This wall parts the brush chamber of a floor sweeper from its removable dirt bin, and ties the frame's side plates together. With x from the nose, y from the middle and z from the floor, the side plates' inner faces are at y ±272 and the floor plate's top at z 193; below that only y ±225 is open, and a rubber lip needs a seat down to z 182. Each side plate has a window from x 408 to 462 and z 222 to 392. The bin's front stands at x 486, leans 22 degrees forward above z 209 and ends at z 428; its foam seal wants a gap of 8 mm. Dirt passes through a 400 × 95 mm mouth whose sill is 112 mm up the slope from the bin's knee. A plastic chute is screwed to the front at y ±225, 92 and 197 mm up the slope from there. Above, at z 446, lies a steel deck; the side plates' top flanges, 3 mm thick, reach in under it to y ±247. A filter frame hooks in with two tongues, 30 × 2 mm, at y ±150 and z 441, reaching forward to x 472. We need 1,000 a year.

One bent sheet can follow the bin's front, close the gap above it and carry the filter frame, so there is only one piece to weld and seal. It is 2 mm S235, laser-cut and bent, then welded to floor and side plates and powder-coated with them. Where its edges cross the side plates' windows, about 144 mm along the slope, there is nothing to weld to; the welds above and below tie the plates, and the chute keeps the dirt in.

From z 182 it rises upright, bends at z 207 and leans 22 degrees forward, parallel to the bin, so the foam is squeezed evenly all round the mouth. Its top turns back level, 4 mm above the bin, to x 477 and ends in a short lip up to the deck. These folds also stiffen the thin sheet across its width.

Two notches in the lip, 31 mm wide and 5 deep, take the filter frame's tongues. The mouth has 10 mm corners. The chute's screws pass through 8 × 5 mm slots, because a moulding that wide shrinks and grows. Below the floor plate the wall narrows to y ±224 to pass through the opening.

CAD program (OpenSCAD, mm):

```openscad
// Bulkhead. Its top turns back over the bin, and ends in a lip that carries the filter's frame.

$fn = 96;
eps = 0.1;

COVER_SLOT = [8, 5];
PLATE = 3;
SHEET = 2;
SIDE_Y = 272;
FLOOR_Z = 190;
TOP_Z = 446;
BULKHEAD_X = 476;
BULKHEAD_FOOT = 182;
SLOT_HALF = 225;
MOUTH = [200, 110, 205];  // half width, sill, top
MOUTH_R = 10;
BULKHEAD_KNEE = 207;
BULKHEAD_LEAN = 22;  // above its knee it leans forward over the chute, and the bin's front with it
BIN_TOP = 428;
TONGUE_Y = 150;
TONGUE_W = 30;
FRAME_GAP = 3;
CHUTE_SCREWS = [for (s = [-1, 1], up = [90, 195]) [s * 225, up]];

FLOOR_TOP = FLOOR_Z + PLATE;

// The corners of a figure that is symmetric about its second axis, from those of one half.
function mirrored(half) =
    concat(half, [for (i = [len(half) - 1 : -1 : 0]) [-half[i][0], half[i][1]]]);

function heading(a, b) = atan2(b[1] - a[1], b[0] - a[0]);

// Unit vector to the left of a heading.
function left(h) = [-sin(h), cos(h)];

// One face of a bent sheet: s = 1 is left of its middle line, s = -1 right of it.
function sheet_side(line, t, s) =
    let (n = len(line) - 1,
         h = [for (i = [0 : n - 1]) heading(line[i], line[i + 1])])
    concat(
        [line[0] + s * t / 2 * left(h[0])],
        [for (i = [1 : n - 1])
            let (turn = h[i] - h[i - 1],
                 way = sign(turn),
                 centre = line[i] + way * 1.5 * t / cos(turn / 2) * left((h[i - 1] + h[i]) / 2),
                 r = 1.5 * t - s * way * t / 2,
                 steps = ceil($fn * abs(turn) / 360))
            for (k = [0 : steps])
                centre - way * r * left(h[i - 1] + turn * k / steps)],
        [line[n] + s * t / 2 * left(h[n - 1])]
    );

// The section of a sheet whose middle follows the line, bent to an inside radius of one thickness.
module bent(line, t) {
    right_side = sheet_side(line, t, -1);
    polygon(concat(
        sheet_side(line, t, 1),
        [for (i = [len(right_side) - 1 : -1 : 0]) right_side[i]]
    ));
}

// The knee and the top of a line that rises at that x behind the bulkhead, and follows its slope.
function leaning(x, top) =
    let (knee = BULKHEAD_KNEE + (x - BULKHEAD_X) * tan(BULKHEAD_LEAN / 2))
    [[x, knee], [x - (top - knee) * tan(BULKHEAD_LEAN), top]];

module mouth() {
    half = MOUTH[0];
    sill = MOUTH[1];
    top = MOUTH[2];
    offset(r = MOUTH_R)
        translate([-half + MOUTH_R, sill + MOUTH_R])
            square([2 * (half - MOUTH_R), top - sill - 2 * MOUTH_R]);
}

module slot(size) {
    hull()
        for (s = [-1, 1])
            translate([s * (size[0] - size[1]) / 2, 0])
                circle(d = size[1]);
}

// The bulkhead's front face: x across, y up it, z toward the bin.
module on_slope() {
    translate([BULKHEAD_X, 0, BULKHEAD_KNEE])
        rotate([0, -BULKHEAD_LEAN, 0])
            rotate([90, 0, 90])
                children();
}

module folded_sheet() {
    x = BULKHEAD_X + SHEET / 2;
    top = BIN_TOP + 4 + SHEET / 2;
    rotate([90, 0, 0])
        linear_extrude(height = 800, center = true)
            bent(concat([[x, BULKHEAD_FOOT]], leaning(x, top), [[x, top], [x, TOP_Z]]), SHEET);
}

// The bulkhead's outline, seen from the front: y across, z up.
module outline() {
    difference() {
        polygon(mirrored([
            [SLOT_HALF - 1, BULKHEAD_FOOT],
            [SLOT_HALF - 1, FLOOR_TOP],
            [SIDE_Y - 4, FLOOR_TOP],
            [SIDE_Y, FLOOR_TOP + 5],
            [SIDE_Y, TOP_Z - 8],
            [SIDE_Y - 5, TOP_Z - PLATE],
            [241, TOP_Z - PLATE],
            [241, TOP_Z]
        ]));
        for (y = [-TONGUE_Y, TONGUE_Y])
            translate([y, TOP_Z])
                square([TONGUE_W + 1, 2 * (FRAME_GAP + SHEET)], center = true);
    }
}

difference() {
    intersection() {
        folded_sheet();
        rotate([90, 0, 90])
            linear_extrude(height = BULKHEAD_X + SHEET + 1)
                outline();
    }
    on_slope()
        translate([0, 0, -eps])
            linear_extrude(height = SHEET + 2 * eps) {
                mouth();
                for (p = CHUTE_SCREWS)
                    translate(p)
                        slot(COVER_SLOT);
            }
}
```
